The moving platform of our lift rests on four screw nuts and carries a slewing ring. Datum: lift axis, x right, y to the rear, in mm.

- Nuts below at (±176.1, ±176.1): 44 spigot, 5 high; 74 flange with twelve M6 threads on a 60 circle. Each nut must be clampable at whatever angle it first bears.
- Guide rods at (±255, 0): 20 spigots.
- Ring on top: 316 to 371 across, eight M8 on a 342 circle from 22.5°, dowels of 6 at (0, ±171).
- Turning gearmotor below at (65.2, −243.4): 52 pilot, four M5 on 62.
- Home switch M12x1 at (−56, −256); trigger plate, M5 at (−14, 202) and (4, 202); camera tray, M5 at (±138, 0), looking up through the middle.
- The base's screws at (±205, ±110) must be reachable from above.

The worst nut takes 4.7 kN. Make 300 a year, light.

The nuts decide the unusual feature. Each has a thread every 30°, so an arc slot of ±15° always has one under it. Four such slots per nut, 6.6 mm wide, let four screws clamp it at any angle, and all four nuts can be set to bear evenly.

The plate is 19.05 mm 6061-T6, laser-cut, with seats and slots milled in one set-up so that nuts, rods and pinion agree. The worst nut sits 63 mm outside the slewing ring. Its 4.7 kN gives 300 N m. Over 250 mm of the plate's width that is about 20 MPa, so stiffness under the ring sets the thickness and not strength.

A 250 mm opening in the middle saves weight and leaves room for the camera. Four 16 mm holes let a key and an M8 head through to the base's screws. At the front the outline runs out to y −292, round the gearmotor and the home switch. The bores are chamfered underneath, where the spigots enter.

CAD program (FreeCAD, mm):

```python
"""Carriage."""

import FreeCAD as App
import Part
from FreeCAD import Vector
from math import acos, cos, radians, sin, tan

ARM_T = 19.05
CLEAR = {3: 3.4, 4: 4.5, 5: 5.5, 6: 6.6, 8: 9}  # clearance holes by thread
LEAD_IN = 0.5
POST_Y = 110
DOWEL_D = 6
MODULE = 3
GEAR_Z = 30
IDLER_Z = 136
SCREW_R = MODULE * (GEAR_Z + IDLER_Z) / 2
SCREW_ANGLES = (45, 135, 225, 315)
NUT_D = 44
NUT_PCD = 60
NUT_HOLES = 12
GUIDE_X = 255
GUIDE_SPIGOT = 20
DECK_SCREWS = [(x, y) for x in (-205, 205) for y in (-POST_Y, POST_Y)]
TRIGGER_Y = 222
RING_Z = 144
PINION_Z = 24
PINION_ANGLE = 285
PINION_R = MODULE * (RING_Z + PINION_Z) / 2
RING_PCD = 342
TURN_BOX = dict(pilot=52, pcd=62)
ZERO_AT = (-56, -256)
CARRIAGE_BORE, TRAY_SCREW_X = 250, 138


def polar(r, angle):
    return r * cos(radians(angle)), r * sin(radians(angle))


def circle_of(pcd, count, start=0, centre=(0, 0)):
    return [(centre[0] + x, centre[1] + y) for x, y in (polar(pcd / 2, start + 360 * k / count) for k in range(count))]


def corner_arc(a, b, c, r):
    """Start, middle and end of the arc of radius r that rounds the corner a-b-c."""
    u, v = (a - b).normalize(), (c - b).normalize()
    half = acos(max(-1, min(1, u.dot(v)))) / 2
    return b + u * (r / tan(half)), b + (u + v).normalize() * (r / sin(half) - r), b + v * (r / tan(half))


def outline(points):
    """A face through corners (x, y) or (x, y, radius)."""
    spots, corners = [Vector(p[0], p[1], 0) for p in points], []
    for k, p in enumerate(points):
        r = p[2] if len(p) > 2 else 0
        corners.append(corner_arc(spots[k - 1], spots[k], spots[(k + 1) % len(spots)], r) if r else (spots[k],))
    edges = []
    for here, ahead in zip(corners, corners[1:] + corners[:1]):
        if len(here) == 3:
            edges.append(Part.Arc(*here).toShape())
        if (ahead[0] - here[-1]).Length > 1e-6:
            edges.append(Part.LineSegment(here[-1], ahead[0]).toShape())
    return Part.Face(Part.Wire(edges))


def holes(d, amount, spots=((0, 0),)):
    return [Part.makeCylinder(d / 2, amount, Vector(x, y, 0)) for x, y in spots]


def lead_in(d, spots):
    """Cones that chamfer the mouths of bores on the underside."""
    return [Part.makeCone(d / 2 + LEAD_IN, d / 2 - LEAD_IN, 2 * LEAD_IN, Vector(x, y, 0)) for x, y in spots]


def arc_slot(pcd, width, middle, half, centre):
    """A face of a slot along a pitch circle, reaching half degrees each way from middle."""
    ends = [Vector(*centre) + Vector(*polar(pcd / 2, middle + s * half)) + Vector(*polar(width / 2, middle + s * (half + 90))) for s in (-1, 1)]
    outer, inner = ([Vector(*centre) + Vector(*polar((pcd + s * width) / 2, middle + a)) for a in (-half, 0, half)] for s in (1, -1))
    return Part.Face(Part.Wire([Part.Arc(*three).toShape() for three in (outer, (outer[2], ends[1], inner[2]), inner[::-1], (inner[0], ends[0], outer[0]))]))


def flipped(points):
    return [(-p[0], *p[1:]) for p in points]


SCREW_SPOTS = [polar(SCREW_R, a) for a in SCREW_ANGLES]
GUIDE_SPOTS = [(s * GUIDE_X, 0) for s in (1, -1)]
PINION_AT = polar(PINION_R, PINION_ANGLE)
TURN_BOX_SCREWS = circle_of(TURN_BOX["pcd"], 4, PINION_ANGLE + 45, PINION_AT)
TRIGGER_SCREWS = [(x, TRIGGER_Y - 20) for x in (-14, 4)]
RING_SCREWS, RING_DOWELS = circle_of(RING_PCD, 8, 22.5), circle_of(RING_PCD, 2, 270)
TRAY_SCREWS = [(s * TRAY_SCREW_X, 0) for s in (-1, 1)]
CARRIAGE_BORES = [(NUT_D, SCREW_SPOTS), (GUIDE_SPIGOT, GUIDE_SPOTS), (TURN_BOX["pilot"], [PINION_AT])]
CARRIAGE_TAPS = [(8, RING_SCREWS), (5, TRIGGER_SCREWS + TRAY_SCREWS), (12, [ZERO_AT])]
CARRIAGE_HOLES = [(CLEAR[5], TURN_BOX_SCREWS), (16, DECK_SCREWS)]  # the deck's screws are reached through the carriage
NUT_SWING = 180 / NUT_HOLES


def carriage_blank():  # its underside on z = 0
    right = [(120, -292, 40), (128, -TRIGGER_Y, 8), (222, -TRIGGER_Y, 44), (226, -70, 20), (283, -25, 22), (283, 25, 22), (226, 70, 20), (222, TRIGGER_Y, 44)]
    plate = outline([*right, *flipped(right[:1:-1]), (-105, -TRIGGER_Y, 20), (-80, -292, 25)]).extrude(Vector(0, 0, ARM_T))
    cutters = holes(CARRIAGE_BORE, ARM_T)
    for d, spots in CARRIAGE_BORES + CARRIAGE_TAPS + CARRIAGE_HOLES:
        cutters += holes(d, ARM_T, spots)
    cutters += holes(DOWEL_D, ARM_T, RING_DOWELS)
    plate = plate.cut(cutters)
    cones = []
    for d, spots in CARRIAGE_BORES:
        cones += lead_in(d, spots)
    return plate.cut(cones)


slots = [arc_slot(NUT_PCD, CLEAR[6], angle, NUT_SWING, spot).extrude(Vector(0, 0, ARM_T)) for spot in SCREW_SPOTS for angle in range(0, 360, 90)]

result = carriage_blank().cut(slots)
Part.show(result)
```
